The face of our robot cat is a see-through tinted window, with lit eye rings behind it. Design that window.

Datum: the head's centre, x across, z up, y forward. The helmet's outside is an ellipsoid with half axes of 50 mm in x and 46 mm in y and z; its wall is 1.4 mm, and round the opening a rim about 2 mm wide stands 0.6 mm proud of the ellipsoid. Seen from the front, half of the opening is a smooth curve through (0, 20.3), (7, 20.7), (13, 22.2), (19, 23), (25, 21.7), (30.5, 17.8), (34.2, 11.8), (35.5, 5), (35, −2.5), (32.3, −9.5), (27.3, −14.7), (20.3, −17.7), (13.5, −18.9), then straight to (9, −12.3) and across.

The window goes in from behind. Four 3.6 mm posts at (±19, 22.4) and (±19, −17.4) then press on it, 2.7 mm under the ellipsoid. The eye lights are rings 26.8 mm across, in 29.2 mm tubes centred on (±16.6, 3.6), and end at y = 31.8. Children will push on it with their fingers. 100,000 a year.

Light has to pass cleanly and fingers must not push the window in or crack it. That points to clear tinted polycarbonate, moulded between polished halves.

The outer face follows the helmet's ellipsoid, 0.2 mm below its surface, and fills the opening with about 0.2 mm of gap. An outline that is only scaled down would leave just 0.05 mm at the foot of the notch's slanting sides, too little between two mouldings. So the window's edge moves in by a further 0.15 mm there. The edge of the hollow behind it moves in as far, so that the root of the flange gets no thinner. Behind the wall a flange reaches about 1.6 mm past the opening, and less only beside the notch at the bottom, so the window can't come out forwards. The flange is 1.15 mm thick. Its back lies 2.65 mm under the ellipsoid, and the posts at 2.7 mm hold it there with about 0.15 mm of play.

In front of the lights the wall is an even 1.4 mm, as both faces follow the same form; a change in thickness would distort the eye rings. Only the border, outside the view of the eyes, is thicker. The mould parts along the flange, where neither the line nor the gate shows.

CAD program (CadQuery, mm):

```python
"""Visor. The origin is the head's centre, but forward is -y here."""

import math
import cadquery as cq

WALL = 1.4
HEAD_A = 50
HEAD_R = 46
WINDOW = [(0, 20.3), (7, 20.7), (13, 22.2), (19, 23), (25, 21.7), (30.5, 17.8), (34.2, 11.8), (35.5, 5), (35, -2.5), (32.3, -9.5), (27.3, -14.7), (20.3, -17.7), (13.5, -18.9)]
MUZZLE = (9, -12.3)
NOTCH_FOOT = 0.18  # sideways, which is 0.15 square to the notch's slanting sides


def ball(depth=0, seam=-60):
    """The helmet as a solid, so deep under its skin."""
    angle = math.radians(seam)
    plane = cq.Plane(origin=(0, 0, 0), xDir=(1, 0, 0), normal=(0, -math.sin(angle), math.cos(angle)))
    return (
        cq.Workplane(plane)
        .ellipseArc(HEAD_A - depth, HEAD_R - depth, 0, 180, startAtCurrent=False)
        .close()
        .revolve(360, (0, 0, 0), (1, 0, 0))
    )


def window(grow=0):
    """The visor's outline, notched for the muzzle, as a prism through the face."""
    middle = 2
    size = lambda x, z: (x * (1 + grow / 35.5), middle + (z - middle) * (1 + grow / 20))
    curve = [size(x, z) for x, z in [(-x, z) for x, z in WINDOW[:0:-1]] + WINDOW]
    if grow < 0:  # scaling alone would leave too small a gap at the foot of the notch's sides
        x, z = curve[-1]
        curve[0], curve[-1] = (-x - NOTCH_FOOT, z), (x + NOTCH_FOOT, z)
    x, z = MUZZLE[0] - 0.4 * grow, MUZZLE[1] - grow
    return (
        cq.Workplane("XZ", origin=(0, -20, 0))  # x to the left of the cat, y up, z forward
        .spline(curve)
        .lineTo(x, z)
        .lineTo(-x, z)
        .close()
        .extrude(30)
    )


VISOR_BACK = WALL + 1.25

visor = (
    ball(0.2).intersect(window(-0.2))
    .union(ball(WALL + 0.1).intersect(window(1.6)))
    .cut(ball(VISOR_BACK))
    .cut(ball(WALL + 0.2).intersect(window(-1.6)))
)

result = visor
```
